- After winding, something must close each slot of the stator and keep the wires out of the rotor's gap.
- Measured from the motor's axis: the tooth tips' undersides are at radius 13.2, where the slot is 4.9 wide; it widens by 15° a side. The mouth between the tips is 2 wide. The rotor's surface is at 12.25.
- An insulating liner, 0.2 thick, already covers both flanks from radius 13.2 outward, and stands 2.5 beyond the 70 mm iron at each end.
- It goes in lengthwise, over packed wires, and is varnished in place.
- 220 V inverter supply, up to 120 °C.
- Quantity: 36,000 a year.

A flat strip would close the mouth, but a wire could still touch the tooth past its edge. So the wedge is a U: its web lies under the tooth tips, and its legs run down inside the liner to radius 16.2. Along the iron, any path from copper to tooth must then pass round a 3 mm lap. At the slot's ends the path is shorter: the 2.5 mm by which liner and wedge stand out.

The web is about 4.5 wide over a 2 mm mouth, so about 0.8 mm rests flat on each tip and it cannot be pushed out toward the rotor. It stays wholly behind the tips.

Polyester film of 0.25 mm is stiff enough to slide in over the wires and thin enough to leave them room. It is cut and folded hot, with corners of 0.6 outside and legs that follow the 15° flanks. At 75 long it ends level with the liner, so the insulation has no gap at the slot's ends.

CAD program (FreeCAD, mm):

```python
"""Slot wedge."""

from math import cos, radians, tan

import FreeCAD as App
import Part
from FreeCAD import Vector

STACK_L = 70
SLOT_N = 12
SLOT_TOP = 13.2
TOOTH_W = 2.1
LINER_T, CUFF = 0.2, 2.5
WEDGE_T, WEDGE_LAP, WEDGE_FILLET = 0.25, 3, 0.6  # a U whose legs lap inside the liner


def slot_half_width(x, inset=0):
    """Half a slot at x from the axis, between teeth with parallel flanks."""
    half = radians(180 / SLOT_N)
    return x * tan(half) - (TOOTH_W / 2 + inset) / cos(half)


def slot_corners(inner, outer, inset):
    return [
        Vector(x, side * slot_half_width(x, inset), -CUFF)
        for x, side in ((inner, -1), (outer, -1), (outer, 1), (inner, 1))
    ]


def slot_top(inset=0):
    """The top of the lined slot, as far down as the wedge's legs go."""
    inner = SLOT_TOP + inset
    corners = slot_corners(inner, SLOT_TOP + WEDGE_LAP, LINER_T + inset)
    length = STACK_L + 2 * CUFF
    top = Part.Face(Part.makePolygon(corners + corners[:1])).extrude(Vector(0, 0, length))
    edges = [e for e in top.Edges if abs(e.CenterOfMass.x - inner) < 1e-4 and e.Length > STACK_L]
    return top.makeFillet(WEDGE_FILLET - inset, edges)


wedge = slot_top().cut(slot_top(WEDGE_T))

result = wedge
Part.show(result)
```
